- Joins an action camera to a drone's upper deck and lets the pilot set its tilt by hand.
- Datum: the craft's centre axis on the deck's top face; x toward the tail, z up.
- The deck is 1.5 mm thick, with 2.2 mm holes at (-9, 0) and (7.5, 0).
- The camera has a lug 4 mm thick with a 3.2 mm hole. Its pivot is at x = -0.7, z = 7.7, and runs across the craft.
- Tilt range 10 to 35° up. At 35° a flat heel on the lug, 4.5 mm below the pivot, should meet a stop.
- The camera weighs 54 g, centred about 28 mm from the pivot. At full thrust it feels four times gravity, and the tilt must hold.
- Room: |y| under 8 mm, and nothing behind x = 11.
- 2,000 a year, with spares after crashes.

Holding the tilt takes 0.054 x 9.81 x 4 x 28 = 59 N·mm. I clamp the lug between two prongs with an M3 screw. With friction of 0.2 on two faces at a mean radius of 2.5 mm, that needs about 60 N, which such a screw gives easily.

Each prong is 2.5 mm thick and free for 4.5 mm below the pivot, thin enough for the screw to close it on the lug. The slot's floor lies at 3.2 mm, exactly where the heel lands at 35°.

The foot is 22.5 x 10 mm and takes an M2 screw at each end, so the camera's leverage pulls on a long base. Heads sink into 4.1 mm wells, with 2.2 mm of nylon under them; the rear one lies in the slot, behind the pivot.

The slot and the wells open upward, but the cross hole would need a slide in a mould. Powder printing in PA12 needs no tool at all, and is about as strong across its layers as along them.

The model, in build123d:

```python
"""Camera mount. Clevis on the top plate, z up from it."""

import math
from build123d import *

M2_CLEAR = 2.2
M3_CLEAR = 3.2
HEAD_ROOM = 4.1  # counterbore for an M2 head
PLATE_Z, PLATE_T = 24.4, 2.5
DECK = PLATE_Z + PLATE_T
POST_L = 25
TOP_Z, TOP_T = DECK + POST_L, 1.5
ROOF = TOP_Z + TOP_T
MOUNT_SCREWS = [(-9, 0), (7.5, 0)]
CAM_PIVOT = (-0.7, 61.1)
LUG_T = 4
MOUNT_X, MOUNT_HALF, MOUNT_FOOT, MOUNT_SEAT, MOUNT_CORNER = (-12, 10.5), 5, 3.2, 2.2, 2.2
PRONG_R, PRONG_SHOULDER, PRONG_HALF = 4, 4.6, 4.5  # prongs thin enough for the screw to close


def polar(radius, angle, about=(0, 0)):
    return about[0] + radius * math.cos(math.radians(angle)), about[1] + radius * math.sin(math.radians(angle))


pivot = (CAM_PIVOT[0], CAM_PIVOT[1] - ROOF)
with BuildPart() as mount:
    with BuildSketch() as foot:
        with Locations((sum(MOUNT_X) / 2, 0)):
            Rectangle(MOUNT_X[1] - MOUNT_X[0], 2 * MOUNT_HALF)
        chamfer(foot.vertices(), MOUNT_CORNER)
    extrude(amount=PRONG_SHOULDER)
    with BuildSketch(Plane.XZ):
        with Locations(pivot):
            Circle(PRONG_R)
        front, rear = pivot[0] - PRONG_R - 1, MOUNT_X[1] - MOUNT_CORNER
        Polygon((front, PRONG_SHOULDER), (rear, PRONG_SHOULDER), polar(PRONG_R, 50, pivot), polar(PRONG_R, 170, pivot), align=None)
    extrude(amount=PRONG_HALF, both=True)
    with Locations((front, 0, MOUNT_FOOT)):
        Box(MOUNT_X[1] - MOUNT_X[0], LUG_T, 4 * PRONG_R, align=(Align.MIN, Align.CENTER, Align.MIN), mode=Mode.SUBTRACT)
    with Locations(Location((pivot[0], 0, pivot[1]), (90, 0, 0))):
        Hole(M3_CLEAR / 2)
    with Locations(*[(x, y, pivot[1]) for x, y in MOUNT_SCREWS]):
        CounterBoreHole(M2_CLEAR / 2, HEAD_ROOM / 2, pivot[1] - MOUNT_SEAT)

result = mount.part
```
